Please design the sloping panel that closes the front of the electronics bay on an outdoor cart, behind its arm. 20 a year.

It leans rearward 26° from upright. Its foot is bonded to the front of a plastic upstand that leans the same way; the upstand reaches 19 mm up behind the panel's lower edge. The upstand's front is flat to 266 mm either side of the middle, and beyond that it rolls rearward at a radius of 32 mm. The other three sides close against the inside of a rim on the removable rear cover. Measured in the panel's plane, that opening is about 585 mm wide at the foot, about 440 mm at the top and 180 mm high. Its sides are slightly curved and its upper corners rounded. A foam tape 6 mm thick lines the rim and should be squeezed by about a third.

Rain runs down the panel, and the sun is on it all day. Nobody stands on it, but the tape's pressure must not bow it.

A flat 3 mm sheet almost 600 mm wide could bow under the tape, so the panel is stepped like weatherboarding. Seven slats at 25.5 mm pitch have 6 mm steps between them. Per millimetre of width the flat sheet has 27/12 = 2.3 mm³ of stiffness; the steps add 3 × 36/12 = 9, so it becomes five times as stiff across the cart.

The lower edge of each slat stands proud of the one below, so water drips off and finds no ledge. The lowest slat is flat, because its back is bonded to the upstand. The foot reaches 289 mm from the middle, so its last 23 mm at each end stand free where the upstand rolls back, with a gap behind them that widens to 32 − √(32² − 23²) = 9.8 mm. That gap is filled with sealant when the panel is bonded, as spray would otherwise get in behind it.

The outline follows the rim at 4.2 mm, which squeezes the 6 mm tape by 30 %. Along the top that alone would miss: the rim there runs 12° off the panel's normal, and the top slat lies some 2 mm behind the plane in which the outline is taken. The gap would be 4.2 + 2.25 × sin 12° = 4.7 mm and the squeeze only 22 %. So the outline is set 0.5 mm higher, which takes 0.5 × cos 12° = 0.5 mm off that gap and brings back the 30 %. The sides lean inward, so this also brings them 0.1 to 0.2 mm nearer to the rim, and in the outline's plane they squeeze the tape by 32 to 34 %. The slats stand up to 3 mm before and behind that plane, and the rim runs up to 6° off the panel's normal there, so the gap differs by up to 3 × sin 6° = 0.3 mm and the squeeze by up to 5 points either way. The foot stays at its height.

ASA stands the sun, and vacuum forming needs only a cheap mould at this number. The steps rise 6 mm over 3 mm, with crests rounded to 2.5 mm at the back, so the sheet releases. The router then cuts the outline.

The model, in FreeCAD:

```python
"""Ribbed panel."""

import math
import FreeCAD as App
import Part
from FreeCAD import Vector

WALL = 3
BOND = 0.1
DECK_Z = 532
DRAFT = 1
PANEL_Y = 121
PANEL_LEAN = 26
SLATS, SLAT_PITCH, SLAT_STEP, SLAT_Z = 7, 25.5, 6, 566
COVER_HALF, COVER_TAPER, COVER_WAIST_Z, WAIST_FALL, COVER_SIDE_R = 326, 1.6, 385, 10, 720
ROOF_Y, ROOF_Z, ROOF_FALL, ROOF_CROWN_R, ROOF_LAND = 200, 744, 14, 4000, 0.8
COVER_EDGE_R = 46
CHEVRON = [(151 + 315 * math.tan(math.radians(ROOF_FALL)), 735), (151, 420), (387, 140)]  # the trim's rear edge (y, z), square to the roof
TRIM_T = 10
PANEL_GAP = 4.2
PANEL_RISE = 0.5  # the top slat lies behind the outline's plane, where the rim is further off


def sin(a):
    return math.sin(math.radians(a))


def cos(a):
    return math.cos(math.radians(a))


def tan(a):
    return math.tan(math.radians(a))


def panel_y(z):
    return PANEL_Y + (z - DECK_Z) * tan(PANEL_LEAN)


def crowned(point, fall, radius, inset):
    """All that lies under a face through point (y, z), which falls to the rear and is crowned across the cart."""
    along, normal = Vector(0, cos(fall), -sin(fall)), Vector(0, sin(fall), cos(fall))
    return Part.makeCylinder(radius - inset, 2400, Vector(0, *point) - normal * radius - along * 1200, along)


def roof_plane(y):
    """The flat land along the roof's crown."""
    normal = Vector(0, sin(ROOF_FALL), cos(ROOF_FALL))
    point = Vector(0, y, ROOF_Z - (y - ROOF_Y) * tan(ROOF_FALL)) - normal * ROOF_LAND
    return App.Placement(point, App.Rotation(Vector(1, 0, 0), -ROOF_FALL))


def cover_body(inset):
    """The front of the cover, as far back as the panel needs it."""
    half, lean, radius = COVER_HALF - inset, DRAFT / 2, COVER_SIDE_R - inset
    way = Vector(-tan(COVER_TAPER), 1, -tan(WAIST_FALL))

    def shoulder(a):
        return Vector(half + radius * (cos(lean + a) - cos(lean)), radius * (sin(lean + a) - sin(lean)), 0)

    foot, waist, top = Vector(half + 550 * tan(lean), -550, 0), shoulder(0), shoulder(48)
    flank = Part.Face(Part.Wire([
        Part.LineSegment(foot, waist).toShape(),
        Part.Arc(waist, shoulder(24), top).toShape(),
        *Part.makePolygon([top, Vector(500, top.y, 0), Vector(500, -550, 0), foot]).Edges,
    ]))
    x_dir, z_dir = Vector(cos(COVER_TAPER), sin(COVER_TAPER), 0), way * -1
    turn = App.Rotation(x_dir, z_dir.cross(x_dir), z_dir, "ZXY")
    start = Vector(0, CHEVRON[1][0], COVER_WAIST_Z) - way * 400
    flank = flank.transformed(App.Placement(start, turn).toMatrix()).extrude(way * 1400)

    body = Part.makeBox(800, 500, 870, Vector(-400, 0, -40))
    body = body.common(crowned((ROOF_Y, ROOF_Z), ROOF_FALL, ROOF_CROWN_R, inset))
    body = body.cut(flank).cut(flank.mirror(Vector(0, 0, 0), Vector(1, 0, 0)))
    rims = [e for e in body.Edges if e.BoundBox.YLength > 450 and e.CenterOfMass.z > 600]
    body = body.makeFillet(COVER_EDGE_R - inset, rims)
    above = Part.makeBox(800, 1200, 100, Vector(-400, -600, -inset))
    return body.cut(above.transformed(roof_plane(ROOF_Y).toMatrix()))


def panel_plane():
    """y runs up the ribbed panel from its lower edge, z out of it."""
    turn = App.Rotation(Vector(1, 0, 0), 90 - PANEL_LEAN)
    return App.Placement(Vector(0, panel_y(SLAT_Z), SLAT_Z) + turn.multVec(Vector(0, 0, BOND)), turn)


def slats():
    """The sheet between the panel's back and its face."""
    corners = [(0, 0)]
    for k in range(1, SLATS):
        corners += [(k * SLAT_PITCH, 0), (k * SLAT_PITCH + 3, SLAT_STEP)]
    end = SLATS * SLAT_PITCH
    corners += [(end, 0), (end + 30, 0)]
    back = [Vector(-330, y, z) for y, z in corners]

    normals = []
    for a, b in zip(back, back[1:]):
        normals.append(Vector(0, a.z - b.z, b.y - a.y).normalize())
    face = [back[0] + Vector(0, 0, WALL)]
    for p, m, n in zip(back[1:], normals, normals[1:]):
        face.append(p + (m + n) * (WALL / (1 + m.dot(n))))
    face.append(back[-1] + Vector(0, 0, WALL))

    profile = Part.Face(Part.makePolygon(back + face[::-1] + back[:1]))
    sheet = profile.extrude(Vector(660, 0, 0))
    ridges = [e for e in sheet.Edges if e.Length > 600 and abs(e.CenterOfMass.z - SLAT_STEP) < 0.1]
    sheet = sheet.makeFillet(2.5, ridges)
    ridges = [e for e in sheet.Edges if e.Length > 600 and e.CenterOfMass.z > SLAT_STEP + WALL]
    return sheet.makeFillet(2.5 + WALL, ridges)


def panel_outline():
    """The trim's opening, less the room for its seal."""
    cover = cover_body(TRIM_T + PANEL_GAP).transformed(panel_plane().inverse().toMatrix())
    opening = cover.common(Part.makePlane(800, 400, Vector(-400, -100, (SLAT_STEP + WALL) / 2))).Faces[0]
    return opening.translated(Vector(0, PANEL_RISE, 0))


edge = panel_outline()
depth = Vector(0, 0, SLAT_STEP + WALL)
result = slats().common(edge.extrude(depth).fuse(edge.extrude(depth * -1)))
Part.show(result)
```
